Under each arm of a toy quadcopter a small gear drive ends in the open. This part encloses it and takes the ground on a tilted landing.
- Datum: rotor axis, x outward along the arm, z above the floor, mm.
- It seats under the arm at z 45. Two screws at (-4.2, ±7) pass up through 3.6 holes in the arm, 0.8 thick, and through a drive carrier into the upper shell.
- The gear is 17.2 across, z 34.8 to 36.8. It is fitted last, on its shaft, from below. The shaft's end is at z 33.4.
- The pinion is 3.5 across at x -9.75, and the motor's sleeve there 8.6 across, down to z 37.3.
- The ground must meet this part well before the shaft.
- Mould with two slides at most; 400,000 a year.

The gear goes in last and from below, so the part must be an open passage. Its cup has 1 mm walls and an open mouth at z 34.5. The legs taper inward to the toe at z 17, where the inside radius is still 9.2 mm, 0.6 mm more than the gear's. The toe stands 16 mm below the shaft's end and meets the ground first.

A full skirt would be heavy, so below the cup I keep only the outer half and cut two windows in it. That leaves three legs joined by a toe band about 2.9 mm high. The windows open at right angles to each other, one slide each.

A lobe on the cup's inner side makes room for pinion and motor sleeve. Spigots of 3.4 mm around the screws pass through the arm's holes and place the foot. PP bends in a knock where a stiffer plastic might crack.

The part in build123d (millimetres):

```python
"""Pod foot."""

import math
from build123d import *

SKIN, WALL, CASE_WALL = 0.8, 0.9, 1  # the arm's skin; twice the depth at which the ears end inside the cup's outer face; the cup's wall
CLEAR = 2
POD_SCREWS = [(-4.2, 7), (-4.2, -7)]
FOOT_TOP, CUP_Z, FOOT_Z = 45, 34.5, 17
CUP_R, TOE_R, LEG_T, TOE_H = 11.7, 10.3, 1.1, 2.8
HOUSING_R, HOUSING_TAIL = (7.3, 6.6), (-15, -12.5)  # at the top and at the mouth
WINDOW_ANGLE, WINDOW_W, LEG_BACK = 41, 9.2, -1.3
EAR_D, EAR_T, SPIGOT_D = 4.4, 1, 3.4
CARRIER_Z = FOOT_TOP + SKIN


def lean(degrees, height):
    return abs(height) * math.tan(math.radians(degrees))


def post(spots, d, root, tip, draft=0.8, mode=Mode.ADD):
    """Round posts, or holes, that are d across at the tip and widen toward the root."""
    wide = d / 2 + lean(draft, tip - root)
    with Locations(*[(x, y, (root + tip) / 2) for x, y in spots]):
        if draft:
            Cone(*((wide, d / 2) if tip > root else (d / 2, wide)), abs(tip - root), mode=mode)
        else:
            Cylinder(d / 2, abs(tip - root), mode=mode)


def bore(spots, d, mouth, end, lead=0.0):
    """Straight holes, with a lead-in at the mouth."""
    post(spots, d, mouth, end, 0, Mode.SUBTRACT)
    if lead:
        post(spots, d - 0.2, mouth, mouth + math.copysign(lead + 0.1, end - mouth), 45, Mode.SUBTRACT)


def peg(spots, d, root, tip, lead=0.3):
    """Straight pegs with a chamfered tip."""
    shoulder = tip - math.copysign(lead, tip - root)
    post(spots, d, root, shoulder, 0)
    post(spots, d - 2 * lead, shoulder, tip, 45)


def outline(at, size, z, r=0.0, turn=0.0):
    """A rectangle at height z, with round corners, or round ends if r is half its width."""
    with BuildSketch(Plane.XY.offset(z)) as sketch:
        with Locations(at):
            if r > min(size) / 2 - 0.001:
                SlotOverall(max(size), min(size), rotation=turn + 90 * (size[1] > size[0]))
            elif r > 0:
                RectangleRounded(*size, r, rotation=turn)
            else:
                Rectangle(*size, rotation=turn)
    return sketch.sketch


def block(at, size, root, tip, draft=0.8, r=0.0, turn=0.0, mode=Mode.ADD):
    """A rib, pad or pocket that has this size at the tip and widens toward the root."""
    more = lean(draft, tip - root)
    foot = outline(at, (size[0] + 2 * more, size[1] + 2 * more), root, r and r + more, turn)
    upright = extrude(foot, abs(tip - root), taper=draft, mode=Mode.PRIVATE)
    add(upright if tip > root else upright.mirror(Plane.XY.offset(root)), mode=mode)


def cup_radius(z):
    return TOE_R + (CUP_R - TOE_R) * (z - FOOT_Z) / (FOOT_TOP - FOOT_Z)


def foot_body(inset, leg):
    """The gear cup with the motor's housing and the full cone of the legs, less their walls."""
    with BuildPart() as body:
        with BuildSketch(Plane.XZ):
            Polygon((0, FOOT_Z), (TOE_R - leg, FOOT_Z), (cup_radius(CUP_Z) - inset, CUP_Z), (CUP_R - inset, FOOT_TOP), (0, FOOT_TOP), align=None)
        revolve(axis=Axis.Z)
        rows = zip(HOUSING_R, HOUSING_TAIL, (FOOT_TOP, CUP_Z))
        loft([outline((tail / 2, 0), (2 * (r - inset) - tail, 2 * (r - inset)), z, r - inset) for r, tail, z in rows], ruled=True)
    return body.part


def foot_windows():
    """The two windows between the legs; they open at right angles to each other."""
    windows = []
    for angle in (WINDOW_ANGLE, -WINDOW_ANGLE):
        way, middle = Vector(1, 0, 0).rotate(Axis.Z, math.copysign(45, angle)), Vector(CUP_R - 1, 0, (CUP_Z + FOOT_Z + TOE_H) / 2).rotate(Axis.Z, angle)
        with BuildPart() as window:
            with BuildSketch(Plane(middle - way * 5, x_dir=way.rotate(Axis.Z, 90), z_dir=way)):
                RectangleRounded(WINDOW_W, CUP_Z - FOOT_Z - TOE_H - 0.4, 1.4)
            extrude(amount=24, taper=-1)
        windows.append(window.part)
    return windows


def foot_ears(root, tip, draft):
    """Columns under the two screw ears."""
    with BuildPart() as columns:
        for u, v in POD_SCREWS:
            block((u, v + math.copysign(2, v)), (EAR_D, EAR_D + 4), root, tip, draft, EAR_D / 2)
    return columns.part


with BuildPart() as ears:
    add(foot_ears(CUP_Z, FOOT_TOP, 3))
    add(foot_body(WALL / 2, LEG_T / 2), mode=Mode.INTERSECT)
    post([(0, 0)], 2 * (cup_radius(CUP_Z) - CASE_WALL) - 0.3, CUP_Z, FOOT_TOP - EAR_T, mode=Mode.SUBTRACT)
with BuildPart() as foot:
    add(foot_body(0, 0))
    add(foot_body(CASE_WALL, LEG_T), mode=Mode.SUBTRACT)
    with BuildSketch(Plane.XZ) as open_back:
        Polygon((-30, FOOT_Z), (LEG_BACK + 2.5, FOOT_Z), (LEG_BACK + 0.8, FOOT_Z + 1.5), (LEG_BACK, CUP_Z - 2), (LEG_BACK - 1.5, CUP_Z), (-30, CUP_Z), align=None)
    extrude(open_back.sketch, CUP_R + 1, both=True, mode=Mode.SUBTRACT)
    add(foot_windows(), mode=Mode.SUBTRACT)
    add(ears.part)
    peg(POD_SCREWS, SPIGOT_D, FOOT_TOP, CARRIER_Z - 0.05, 0.2)
    bore(POD_SCREWS, CLEAR, FOOT_TOP + 1, FOOT_TOP - EAR_T)

result = foot.part
```
